Wheel rim for a rented robot car that pupils drive into walls. Distances run along the axle from the tyre's middle plane, outward positive.
- Shaft: 5.4 mm across, 3.7 over two flats, from -18.5 to -9.5, with a hole in its end for a 2.2 mm tapping screw (head 4.2 across).
- The body's side is at -17. Screw heads on it reach -14.6, 22 mm from the axle.
- Tyre: hollow rubber, with two beads 2.4 mm wide, 23.2 over their outer faces and 47.4 in bore, to be held under stretch.
- Load: 3.2 N standing, 0.188 N m at stall, and knocks.
- Staff change wheels with one screwdriver.
- 8,000 a year.

At 8,000 a year a mould pays, and ABS is tough enough for knocks. Five dished spokes and a 12 mm boss form the outer face. The inside of the barrel and a long hub come off the core with 0.75 degrees of draft. The tyre's seat is an undercut, so two slides form it.

The seat is 49.4 mm across, which stretches the beads by 4%. Each bead lies between a 52.4 mm flange and a rib 1 mm high that stops it creeping inward.

The hub reaches in to -16.5, half a millimetre from the body, to grip 7 mm of the shaft. Its socket is 0.02 mm tight, and the flats carry the torque. At stall they press on the ABS with about 188 / (2 × 1.96² × 6.6 / 3) = 11 MPa, well below its strength.

A 5.6 mm bore from outside leads the screw and the driver to a 1.4 mm floor over the shaft's end. A thin rib behind each spoke stiffens it.

The model, in build123d:

```python
"""Rim. Five dished spokes on a long hub; the tyre's beads lie between the flanges and two low ribs."""

from math import radians, tan
from build123d import *

TRACK = 142
SHEET = 1.52
BODY_W = 108
WALL_X = BODY_W / 2 - SHEET
TAPPING_CLEAR = 2.6
RIM_D, SEAT_D, RIM_W, SEAT_W, BEAD_W = 52.4, 49.4, 26.8, 23.2, 2.4
BARREL_BORE, DRAFT = 46.8, 0.75
BEAD_RIB_W, BEAD_RIB_H = 1.1, 1
DISH_Z, CROWN_Z, WEB_T, BOSS_D, BOSS_Z = 10.3, 13, 1.7, 12, 14
SPOKES, WINDOW_D, WINDOW_R, SPOKE_TIP, SPOKE_TAPER = 5, 41, 1.5, 6.5, 12
RIB_T, RIB_Z, RIB_FOOT, ROOT_R = 1, 5, -3, 0.5
HUB_D, HUB_END, HUB_CORE, HUB_FLOOR, LEAD_IN = 8.6, -16.5, 5.6, 1.4, 0.4
SHAFT_D, SHAFT_AF, SHAFT_OUT, GRIP = 5.4, 3.7, 9, 0.02  # TT gearmotor shaft with two flats, as long on both sides; the wheel pushes on by hand
SOCKET_END = WALL_X + SHAFT_OUT - TRACK / 2
PLAY = 0.1


def ring_section(*corners):
    """A section of (radius, z) corners, to be revolved about z."""
    with BuildSketch(Plane.XZ) as section:
        Polygon(*corners, align=None)
    return section.sketch


def flatted(d, across, plane):
    """A circle with two flats."""
    with BuildSketch(plane) as section:
        Circle(d / 2)
        Rectangle(d, across, mode=Mode.INTERSECT)
    return section.sketch


def drafted(r, rise):
    """The radius of a drafted wall, so far along it."""
    return r + rise * tan(radians(DRAFT))


edge, seat, flange, barrel, bore = RIM_W / 2, SEAT_W / 2, RIM_D / 2, SEAT_D / 2, BARREL_BORE / 2
under, rib = DISH_Z - WEB_T, seat - BEAD_W - 2 * PLAY
floor, inside, hub = SOCKET_END + HUB_FLOOR, drafted(bore, -edge - under), drafted(HUB_D / 2, CROWN_Z - WEB_T - HUB_END)
outside = [(flange, edge), (flange, seat), (barrel, seat), (barrel, rib), (barrel + BEAD_RIB_H, rib), (barrel + BEAD_RIB_H, rib - BEAD_RIB_W), (barrel, rib - BEAD_RIB_W)]
with BuildPart() as ribs:
    with BuildSketch(Plane.YZ):
        with Locations((0, RIB_FOOT)):
            Polygon((-RIB_T / 2, 0), (RIB_T / 2, 0), (drafted(RIB_T / 2, CROWN_Z - RIB_FOOT), CROWN_Z - RIB_FOOT),
                    (-drafted(RIB_T / 2, CROWN_Z - RIB_FOOT), CROWN_Z - RIB_FOOT), align=None)
    extrude(amount=barrel)
    revolve(ring_section((HUB_D / 2, RIB_FOOT), (BOSS_D * 3 / 4, RIB_Z), (WINDOW_D / 2, RIB_Z), (bore, RIB_FOOT), (bore, DISH_Z - WEB_T / 2),
                         (WINDOW_D / 2, DISH_Z - WEB_T / 2), (HUB_D / 2, CROWN_Z - WEB_T / 2)), Axis.Z, mode=Mode.INTERSECT)
with BuildPart() as rim:
    with BuildSketch(Plane.XZ) as section:
        Polygon((0, floor), (HUB_CORE / 2, floor), (drafted(HUB_CORE / 2, BOSS_Z - floor), BOSS_Z), (BOSS_D / 2 - BOSS_Z + CROWN_Z, BOSS_Z), (BOSS_D / 2, CROWN_Z),
                (WINDOW_D / 2 + 1, DISH_Z), (inside, DISH_Z), (bore, edge), *outside, *[(r, -z) for r, z in reversed(outside)], (bore, -edge), (inside, under),
                (WINDOW_D / 2 + 1, under), (BOSS_D / 2, CROWN_Z - WEB_T), (hub, CROWN_Z - WEB_T), (HUB_D / 2, HUB_END), (0, HUB_END), align=None)
        roots = [(HUB_CORE / 2, floor), (inside, DISH_Z), (inside, under), (hub, CROWN_Z - WEB_T), (barrel, rib - BEAD_RIB_W), (barrel, BEAD_RIB_W - rib)]
        fillet([section.vertices().sort_by_distance(root)[0] for root in roots], ROOT_R)
    revolve(axis=Axis.Z)
    with BuildSketch() as windows:
        Circle(WINDOW_D / 2)
        root = SPOKE_TIP / 2 + WINDOW_D / 2 * tan(radians(SPOKE_TAPER))
        with PolarLocations(0, SPOKES):
            Polygon((0, -root), (WINDOW_D / 2, -SPOKE_TIP / 2), (WINDOW_D / 2, SPOKE_TIP / 2), (0, root), align=None, mode=Mode.SUBTRACT)
        fillet(windows.vertices(), WINDOW_R)
    extrude(amount=BOSS_Z, mode=Mode.SUBTRACT)
    with PolarLocations(0, SPOKES):
        add(ribs.part)
    extrude(flatted(SHAFT_D - GRIP, SHAFT_AF - GRIP, Plane.XY.offset(HUB_END)), amount=SOCKET_END - HUB_END, mode=Mode.SUBTRACT)
    chamfer(rim.faces().sort_by(Axis.Z)[0].inner_wires()[0].edges(), LEAD_IN)
    Hole(TAPPING_CLEAR / 2)

result = rim.part
```
